Rear bearing support of a servo motor, between housing and rear cover. Datum: the face on the housing; z forward into the motor, y towards the connectors, angles anticlockwise seen from the shaft end.

- Housing: bore 133 x 9 deep, 130 beyond; eight M4 screws at (±64.5, ±41) and (±41, ±64.5); 3 mm pin at (34, 65.5).
- Bearing: 52 x 15, z 18 to 33; it slides but must not turn. A wave spring, 51.5 across, sits in the 3.5 mm between bearing and brake and pushes the bearing forward.
- Brake: 108 across, 47 N m, 30 W of heat; seat at z 14.5, centred; three M5 at radius 49, at 30°, 150°, 268°.
- Cover: face at z −6.5, bore 129 x 5 deep; eight M4 at (±63, ±28.5) and (±28.5, ±63).
- Leads at radius 57: three of 3.8 mm, 326° to 345°; two of 1.2 mm near 85°.
- M4 earth screw: radius 59.2, 225°.
- Room: up to z 24.5, or z 35 within radius 35.
- 340 N on the bearing; 125 °C; dust-tight joints; 3,000 a year.

Many bosses, windows and ribs on a thin shell, 3,000 times a year: I choose pressure die casting in A380, with a 4 mm web and six ribs.

The spigot and bearing seat are turned in one chucking, so the bearing is true to the housing. The bearing's hub reaches forward inside the winding, which saves length. At 125 °C the aluminium seat opens by about 0.05 mm round the steel ring, so a groove at mid-bearing takes an O-ring that keeps the ring from turning.

The brake's seat is a wide machined ring, from the bearing bore out to 106 mm, and carries the coil's heat away. Three nibs, 3.5 mm high, centre the brake with 0.06 mm of play and leave room between them for leads. Bosses give its M5 screws 9 mm of thread.

Two curved windows, 6 mm wide, keep power leads apart from signal leads. Spigot and rear rim each have an O-ring groove.

The model, in CadQuery:

```python
"""Bearing carrier."""

from math import cos, radians, sin, sqrt, tan
import cadquery as cq

LEAD = 0.5  # lead-in chamfer
ROOT = 0.5  # radius at turned shoulders
SLIP = 0.06  # off spigots
STOCK = 0.5
CLEAR = {3: 3.4, 4: 4.5, 5: 5.5}  # clearance holes
PITCH = {3: 0.5, 4: 0.7, 5: 0.8, 6: 1.0, 12: 1.75}
FLANGE = 143.5
FLANGE_T = 14
HOUSING_L, HALF, ROUND_R, NOTCH = 267, 70, 72, 46.5
GROOVE_AT, RIB_FROM, HOUSING_EDGE = 29.5, 35.5, 1.5
TIE = (64.5, 41)  # the eight body screws
SPIGOT_D = 133
SPIGOT_L = 8
SEAL_AT = 3.5
SEAL_W = 2.15
SEAL_DEPTH = 1.2
DOWEL_AT = (34, 65.5)
DOWEL_D = 3
HOUSING_X = -FLANGE_T
CARRIER_X = HOUSING_X - HOUSING_L
TERMINALS = {"star": 315, "W": 326, "V": 334, "U": 345}  # angles
REAR_BEARING = (25, 52, 15, 33.6)
REAR_BEARING_X = -248
WAVE_SPRING_ROOM = 3.5
CREEP_RING_X = REAR_BEARING_X - REAR_BEARING[2] / 2
CARRIER_T, CARRIER_DENT = 6.5, 69
CUP_R, CUP_OUT_R, CUP_FLOOR, CARRIER_WEB = 61, 64.4, 15.5, 4
CARRIER_HUB_R, CARRIER_RIB = 32, 3
RIM_D = 129
RIM_H = 4.5
RIM_SEAL_AT = 2.2
RIM_PLAY = 0.1
BRAKE_SEAT = REAR_BEARING_X - REAR_BEARING[2] - WAVE_SPRING_ROOM - CARRIER_X
BRAKE_SEAT_R, BRAKE_BOSS = 53, (11, 9)  # boss: diameter, thread
NIB_ANGLES, NIB_W, NIB_H = (15, 135, 255), 6, 3.5  # three nibs centre the brake
WINDOW_R, WINDOW_W, WINDOWS = 56.8, 6, ((TERMINALS["W"], TERMINALS["U"] - TERMINALS["W"]), (82, 6))  # power and signal leads: first angle, span
EARTH_R, EARTH_ANGLE, EARTH_BOSS, EARTH_THREAD = 59.2, 225, 7.5, 9
BRAKE_D = 108
POST_R = 49
BRAKE_SCREW_ANGLES = (30, 150, 268)
COVER_SCREW = (63, 28.5)


def polar(r, angle):
    return r * cos(radians(angle)), r * sin(radians(angle))


def eightfold(a, b):
    """A point, and its seven images in a square's lines of symmetry."""
    return [(sx * u, sy * v) for u, v in ((a, b), (b, a)) for sx in (1, -1) for sy in (1, -1)]


TIES, COVER_SCREWS = eightfold(*TIE), eightfold(*COVER_SCREW)
BRAKE_SCREWS = [polar(POST_R, a) for a in BRAKE_SCREW_ANGLES]
EARTH_AT = polar(EARTH_R, EARTH_ANGLE)


def turned(points):
    """Half a section, as radius and z, revolved; a third number rounds that corner."""
    sketch = cq.Sketch().polygon([p[:2] for p in (*points, points[0])])
    for u, v, radius in (p for p in points if len(p) > 2):
        sketch = sketch.reset().vertices(cq.selectors.NearestToPointSelector((u, v, 0))).fillet(radius)
    return cq.Workplane("XZ").placeSketch(sketch.reset()).revolve(360, (0, 0, 0), (0, 1, 0))


def drafted(wire, depth, draft):
    """A solid from this outline down, narrower towards its end by the draft angle."""
    end = wire.offset2D(-depth * tan(radians(draft)), "intersection")[0]
    return cq.Workplane(obj=cq.Solid.makeLoft([wire, end.moved(cq.Location((0, 0, -depth)))]))


def blind_hole(d, depth):
    """A tapped hole from z = 0 down: the thread at its major diameter, then the tap drill and its point."""
    core, drilled = (d - PITCH[d]) / 2, depth + 2 * PITCH[d]
    return turned([(0, 0), (d / 2, 0), (d / 2, -depth), (core, -depth), (core, -drilled), (0, -drilled - core * tan(radians(20)))])


def body_outline(dent):
    """The housing's outside: a round with flats, ribs for the screws and open corners. dent: how far the side grooves are filled."""
    foot = sqrt(ROUND_R ** 2 - GROOVE_AT ** 2)
    rib = [(-foot, GROOVE_AT), (foot, GROOVE_AT), (HALF, RIB_FROM), (HALF, NOTCH), (-HALF, NOTCH), (-HALF, RIB_FROM), (-foot, GROOVE_AT)]
    sketch = (
        cq.Sketch()
        .circle(ROUND_R)
        .rect(2 * NOTCH, 2 * HALF)
        .rect(2 * dent, 2 * RIB_FROM)
        .polygon(rib)
        .polygon([(-u, -v) for u, v in rib])
        .rect(2 * HALF, 2 * HALF, mode="i")
        .clean()
        .reset()
        .vertices()
        .fillet(HOUSING_EDGE)
    )
    return sketch.reset().faces().val().outerWire()


def spigot_profile(face, way, d=SPIGOT_D - SLIP, length=SPIGOT_L):
    """A turned spigot from its tip to the face that it seats on, and out; way: the side of the face that it stands on."""
    r, tip = d / 2, face + way * length
    return [(r - LEAD, tip), (r, tip - way * LEAD), (r, face, ROOT), (FLANGE / sqrt(2), face)]


def seal_groove(z, sealed=SPIGOT_D, inside=False):
    """For an O-ring at z that seals on this diameter; inside: the groove lies in a bore."""
    way = 1 if inside else -1
    root, mouth = sealed / 2 + way * SEAL_DEPTH, sealed / 2 - way
    return [(root, z - SEAL_W / 2), (mouth, z - SEAL_W / 2), (mouth, z + SEAL_W / 2), (root, z + SEAL_W / 2)]


CARRIER_HUB_END = REAR_BEARING_X - CARRIER_X + LEAD
CARRIER_BORE = [(REAR_BEARING[1] / 2 + LEAD, CARRIER_HUB_END), (REAR_BEARING[1] / 2, CARRIER_HUB_END - LEAD), (REAR_BEARING[1] / 2, BRAKE_SEAT - 1)]
NIB_R, NIB_TOP = (BRAKE_D + SLIP) / 2, BRAKE_SEAT - NIB_H
BRAKE_NEST = [
    (NIB_R + LEAD, NIB_TOP), (NIB_R, NIB_TOP + LEAD), (NIB_R, BRAKE_SEAT, ROOT), (REAR_BEARING[1] / 2 + LEAD, BRAKE_SEAT), (REAR_BEARING[1] / 2 - LEAD, BRAKE_SEAT + 2 * LEAD)]
RIM = spigot_profile(-CARRIER_T, -1, RIM_D - RIM_PLAY, RIM_H)
RIM_TOP = RIM[0][1]
CARRIER_SEAL, RIM_SEAL = seal_groove(SEAL_AT), seal_groove(-CARRIER_T - RIM_SEAL_AT, RIM_D)
CREEP_GROOVE = seal_groove(CREEP_RING_X - CARRIER_X, REAR_BEARING[1], inside=True)


def lead_window(first, span):
    """The core that leaves a window in the carrier's web."""
    inner, outer = WINDOW_R - WINDOW_W / 2, WINDOW_R + WINDOW_W / 2
    middle, last = first + span / 2, first + span
    slot = (
        cq.Workplane("XY", origin=(0, 0, CUP_FLOOR + CARRIER_WEB))
        .moveTo(*polar(outer, first))
        .threePointArc(polar(outer, middle), polar(outer, last))
        .tangentArcPoint(polar(inner, last), relative=False)
        .threePointArc(polar(inner, middle), polar(inner, first))
        .tangentArcPoint(polar(outer, first), relative=False)
        .close()
    )
    return drafted(slot.val(), CARRIER_WEB + 3, -3)


def carrier_casting():
    """As it leaves the die, which parts at the front of the plate."""
    back, front, seat = -CARRIER_T - STOCK, CUP_FLOOR + CARRIER_WEB, REAR_BEARING[1] / 2 - STOCK
    pad, rim = BRAKE_SEAT - STOCK, RIM_D / 2 + STOCK
    part = drafted(body_outline(CARRIER_DENT), CARRIER_T + 2 * STOCK, 2).translate((0, 0, STOCK))
    # Rim, cup, web and bearing hub
    part = part.cut(cq.Workplane("XY").circle(RIM_D / 2).extrude(FLANGE, both=True))
    part = part.union(turned([
        (seat - 0.7, pad), (seat, CARRIER_HUB_END + STOCK), (CARRIER_HUB_R - 0.5, CARRIER_HUB_END + STOCK), (CARRIER_HUB_R + 0.2, front, 1.5),
        (CUP_OUT_R - 0.5, front, 2), (CUP_OUT_R, SPIGOT_L + STOCK), (SPIGOT_D / 2 + STOCK, SPIGOT_L + STOCK), (SPIGOT_D / 2 + STOCK + 0.3, STOCK),
        (SPIGOT_D / 2 + STOCK + 0.3, back), (rim + 0.2, back), (rim, RIM_TOP - STOCK), (CUP_R + 0.2, RIM_TOP - STOCK), (CUP_R - 0.8, CUP_FLOOR, 1),
        (BRAKE_SEAT_R + 0.3, CUP_FLOOR), (BRAKE_SEAT_R, pad)]))
    # Nibs round the brake
    nib_l = CUP_R - NIB_R + 2.5
    nib_outline = (
        cq.Workplane("XY", origin=(NIB_R - STOCK - 0.4 + nib_l / 2, 0, CUP_FLOOR + 1))
        .rect(nib_l - 2, NIB_W - 2)
        .offset2D(1)
    )
    nib = drafted(nib_outline.val(), CUP_FLOOR + 1 - NIB_TOP, 3)
    for angle in NIB_ANGLES:
        part = part.union(nib.rotate((0, 0, 0), (0, 0, 1), angle))
    # Bosses for the brake screws, and six ribs
    web = cq.Plane(origin=(0, 0, front - 1))
    part = part.union(
        cq.Workplane(web)
        .pushPoints(BRAKE_SCREWS)
        .circle(BRAKE_BOSS[0] / 2)
        .extrude(BRAKE_SEAT + BRAKE_BOSS[1] - front + 1, taper=3)
    )
    part = part.union(
        cq.Workplane(web)
        .polarArray((CARRIER_HUB_R + CUP_R) / 2 - 0.5, 0, 360, 6)
        .rect(CUP_R - CARRIER_HUB_R + 1 - 2, CARRIER_RIB + 0.5 - 2)
        .offset2D(1)
        .extrude(CARRIER_RIB + 1, taper=3)
    )
    # Boss for the earth screw
    boss = cq.Solid.makeCone(EARTH_BOSS / 2, EARTH_BOSS / 2 + 0.6, CUP_FLOOR - RIM_TOP + 1)
    part = part.union(cq.Workplane(obj=boss).translate((*EARTH_AT, RIM_TOP - STOCK)))
    for first, span in WINDOWS:
        part = part.cut(lead_window(first, span))
    return part


far, spigot = FLANGE / sqrt(2), spigot_profile(0, 1)
part = carrier_casting()
# Turned from the front: spigot and bearing seat, each with its O-ring groove
part = part.cut(turned([(CUP_OUT_R + 0.3, CUP_FLOOR), (CUP_OUT_R + 0.3, SPIGOT_L, ROOT), *spigot, (far, CUP_FLOOR)]))
part = part.cut(turned([(0, CARRIER_HUB_END + 1), (CARRIER_HUB_R, CARRIER_HUB_END + 1), (CARRIER_HUB_R, CARRIER_HUB_END), *CARRIER_BORE, (0, CARRIER_BORE[-1][1])]))
# Turned from the back: the cover's land and rim, the brake's seat between its nibs
part = part.cut(turned([(0, RIM_TOP), *RIM, (far, RIM_TOP - 1), (0, RIM_TOP - 1)]))
part = part.cut(turned([(0, NIB_TOP), *BRAKE_NEST, (0, BRAKE_NEST[-1][1])]))
for ring_groove in (CARRIER_SEAL, CREEP_GROOVE, RIM_SEAL):
    part = part.cut(turned(ring_groove))
part = (
    part.copyWorkplane(cq.Workplane("XY", origin=(0, 0, CARRIER_HUB_END)))
    .pushPoints(TIES)
    .hole(CLEAR[4])
    .pushPoints(COVER_SCREWS)
    .hole(4)
    .pushPoints(BRAKE_SCREWS)
    .hole(5)
    .pushPoints([DOWEL_AT])
    .hole(DOWEL_D + 0.2)
)
part = part.cut(blind_hole(4, EARTH_THREAD).rotate((0, 0, 0), (1, 0, 0), 180).translate((*EARTH_AT, RIM_TOP)))

result = part
```
